A motor controller board in a small aircraft gives off 16 W at full throttle through two rows of transistors on its underside. One pad under each row leads the heat into an aluminium plate. Origin at the board's centre, x along the craft.

- Gap from board to plate: 3 mm; 2 mm under the transistors.
- The board covers x = ±20. The plate is solid from y = 8.5 to its edge at y = 17.
- M3 nuts, 5.5 mm across flats, stand on the plate at (±10, 10).
- The board is held by soft grommets, so the pad must press only lightly.
- It must insulate electrically and stay put while the board is fitted.
- Temperature drop through the pads: under 20 K.
- 240 a year; the other row is the same, turned half round.

Only a very soft sheet can fill both the 3 mm gap and the 2 mm one without lifting the board off its grommets. I use silicone gap filler of 6 W/m K, with adhesive on the lower face. It is laser cut, since 240 a year do not need a die.

The pad is 39 × 8.5 mm and covers the plate's solid strip. At 3.5 mm thick it is squeezed by 0.5 mm; sheet that comes 10% thin is still squeezed by 0.15 mm.

Two notches, 7 mm wide and open toward the board's centre, pass round the nuts with about 0.3 mm to spare at their corners. They also locate the pad when it is stuck down. The outer corners are rounded to 1 mm.

The notches leave 270 mm² a pad. With 8 W through each, the drop is 8 × 0.003 / (6 × 0.00027) = 15 K.

The part in build123d (millimetres):

```python
"""Thermal pad, drawn for the row at negative y. The origin is the middle of its lower face, 12.75 mm from the board's centre, toward which (+y) the notches open; turned half round, it fits the row at positive y."""

from build123d import *

CORNERS = [(-1, -1), (1, -1), (1, 1), (-1, 1)]  # front left, rear left, rear right, front right
BODY_W = 34
STACK_PITCH = 20
THERMAL_L, THERMAL_W, THERMAL_T, THERMAL_R, THERMAL_NOTCH = 39, 8.5, 3.5, 1, 7  # gap pads of very soft sheet, notched for the stack nuts; the board squeezes them to 3
THERMAL_Y = (BODY_W - THERMAL_W) / 2


def four(x, y):
    return [(sx * x, sy * y) for sx, sy in CORNERS]


STACK = four(STACK_PITCH / 2, STACK_PITCH / 2)

with BuildPart() as pad:
    with BuildSketch() as outline:
        Rectangle(THERMAL_L, THERMAL_W)
        with Locations(*[(x, THERMAL_Y + y + THERMAL_NOTCH / 2) for x, y in STACK[:2]]):
            SlotCenterToCenter(THERMAL_NOTCH, THERMAL_NOTCH, rotation=90, mode=Mode.SUBTRACT)
        fillet([v for v in outline.vertices() if abs(v.Y) > THERMAL_W / 2 - 0.01], THERMAL_R)
    extrude(amount=THERMAL_T)

result = pad.part
```
